Design the block that supports the outer end of a steering rack's guide tube on a small race car, two to a car and 40 a year. The tube's neck is 31.95 mm across and 22 mm long, behind a 34 mm shoulder that the block must keep from moving outward, and 2 mm of the neck must stay proud at the far end. The rack's axis runs 42 mm above a 3 mm steel plate, which has two 9 mm holes, 22 mm to each side of the axis and 10 mm outward from the shoulder's face; the rack's bush lies inside the neck and pushes sideways with up to 0.9 kN. Spray reaches it.

The neck's length less the 2 mm that must stay proud gives a block 20 mm thick. I mill it from 6061-T6, with outside and bore in one set-up, so that the bore is square to the face that meets the shoulder.

The 32 mm bore leaves the neck 0.05 mm of play to slide in. That is smaller than the 34 mm shoulder, so the block shuts the guide in.

Two M8 threads, 16 mm deep, come up from the foot, since the plate's holes are open from below. The 9 mm holes let the block settle on the tube before the screws are tightened. A side push of 0.9 kN at 42 mm makes 38 N m. The foot is 64 mm wide, so the far screw is 54 mm from the tipping edge and holds with about 0.7 kN.

Over the bore 8 mm of metal remains, and the top corners are rounded to 20 mm.

CAD program (CadQuery, mm):

```python
"""Rack mount. Carries a guide under its bush, and keeps its shoulder from moving outward. z runs outward along the rack's axis from the shoulder's face, and y up."""

import math
import cadquery as cq

HOUSING = ((-45, -35, -42), (51, 35, 40))  # two corners of the steering rack's housing, with z up from the rack's axis; it stands on the same plate, so its lowest z, -42, is this block's foot too
GUIDE_NECK = 32
MOUNT_W = 64
MOUNT_T = 20
MOUNT_TOP = 24
MOUNT_SCREWS = 22


def tan(degrees):
    return math.tan(math.radians(degrees))


PITCH = {3: 0.5, 4: 0.7, 5: 0.8, 6: 1, 8: 1.25, 10: 1.5, 12: 1.75, 16: 2}


def tapped(at, d, depth):
    """A blind thread, drawn plain, over its deeper core hole."""
    core, floor = (d - PITCH[d]) / 2, depth + 3 * PITCH[d]
    return (
        cq.Workplane("XY", origin=at)
        .polyline([(0, 0), (d / 2, 0), (d / 2, depth), (core, depth), (core, floor), (0, floor + core / tan(59))])
        .close()
        .revolve(360, (0, 0), (0, 1))
    )


HOUSING_TAP = 16

foot = HOUSING[0][2]
mount = (
    cq.Workplane("XY")
    .moveTo(0, (foot + MOUNT_TOP) / 2)
    .rect(MOUNT_W, MOUNT_TOP - foot)
    .moveTo(0, 0)
    .circle(GUIDE_NECK / 2)
    .extrude(MOUNT_T)
    .faces("<Z")
    .edges("%CIRCLE")
    .chamfer(0.3)
    .edges("|Z and >Y")
    .fillet(20)
)
for x in (-MOUNT_SCREWS, MOUNT_SCREWS):
    mount = mount.cut(tapped((x, foot, MOUNT_T / 2), 8, HOUSING_TAP))

result = mount
```
